A moulded polypropylene coolant reservoir is open at the bottom and needs a closure that also stands it on the chassis. With the datum at the centre of the reservoir's lower edge, that edge is 80 x 80 mm outside with 8 mm corners and a 3 mm wall, and it must be held 9 mm above a 2 mm sheet floor; M3 screws come up through the floor at ±28 mm in both directions, and 6 mm of insulating foam has to fit beneath. The full reservoir weighs under 1 kg, holds inhibited water or glycol from -5 to 45 °C, and is leak tested at 0.3 bar. Make 600 a year.

The joint must hold coolant for years, and polypropylene glues badly. I therefore mould the base in the same polypropylene and weld it.

The plate is 3 mm thick and 85 mm square, so a 2.5 mm ledge stands out all round the reservoir. A hot-gas fillet can be laid on it from outside. A tongue 2 mm high fits inside the wall with 0.2 mm a side and locates the two parts for welding. It is a rim 1.7 mm thick and not a solid block, which keeps the walls even.

Four round feet, 9 mm across, reach 6 mm down to the floor and leave exactly the foam's thickness under the plate. Their holes, about 4 mm, take heat-set M3 inserts and stop at the plate, so no screw hole enters the coolant space.

The part in FreeCAD (millimetres):

```python
"""Reservoir base."""

import math

import FreeCAD as App
import Part
from FreeCAD import Vector

BOTH = (-1, 1)
T = 2
TANK_W, TANK_WALL, TANK_R, TANK_FOOT_D, TANK_FOOT_PITCH = 80, 3, 8, 9, 56
FOAM_T = 6
TANK_Z, WELD_LEDGE = T + FOAM_T + TANK_WALL, 2.5


def four(x, y):
    return [Vector(s * x / 2, t * y / 2, 0) for s in BOTH for t in BOTH]


TANK_FEET = four(TANK_FOOT_PITCH, TANK_FOOT_PITCH)


def taper(d0, d1, z0, z1, places):
    return [Part.makeCone(d0 / 2, d1 / 2, z1 - z0, p + Vector(0, 0, z0)) for p in places]


def rounded_square(w, r, z):
    c = w / 2 - r
    corners = [(c, c, 0), (-c, c, 90), (-c, -c, 180), (c, -c, 270)]
    arcs = [Part.makeCircle(r, Vector(x, y, z), Vector(0, 0, 1), a, a + 90) for x, y, a in corners]
    edges = []
    for i, arc in enumerate(arcs):
        following = arcs[(i + 1) % 4]
        edges += [arc, Part.makeLine(arc.Vertexes[-1].Point, following.Vertexes[0].Point)]
    return Part.Wire(edges)


def tapered_slab(w, r, z, height, angle):
    """Rounded square at z, narrowing towards z + height."""
    inset = abs(height) * math.tan(math.radians(angle))
    sections = [rounded_square(w, r, z), rounded_square(w - 2 * inset, r - inset, z + height)]
    return Part.makeLoft(sections, True, True)


inside, sole = TANK_W - 2 * TANK_WALL - 0.4, T - TANK_Z

base = tapered_slab(TANK_W + 2 * WELD_LEDGE, TANK_R + WELD_LEDGE, 0, -TANK_WALL, 2)
# the tongue locates the reservoir for welding
tongue = tapered_slab(inside, 5, 0, 2, 3)
tongue = tongue.cut(tapered_slab(inside - 3.4, 3.3, 2, -2, 3))
base = base.fuse(tongue)
base = base.multiFuse(taper(TANK_FOOT_D - 0.3, TANK_FOOT_D, sole, -TANK_WALL, TANK_FEET))
base = base.removeSplitter()
for hole in taper(4, 3.88, sole, -TANK_WALL, TANK_FEET):  # for heat-set inserts M3
    base = base.cut(hole)

result = base
Part.show(result)
```
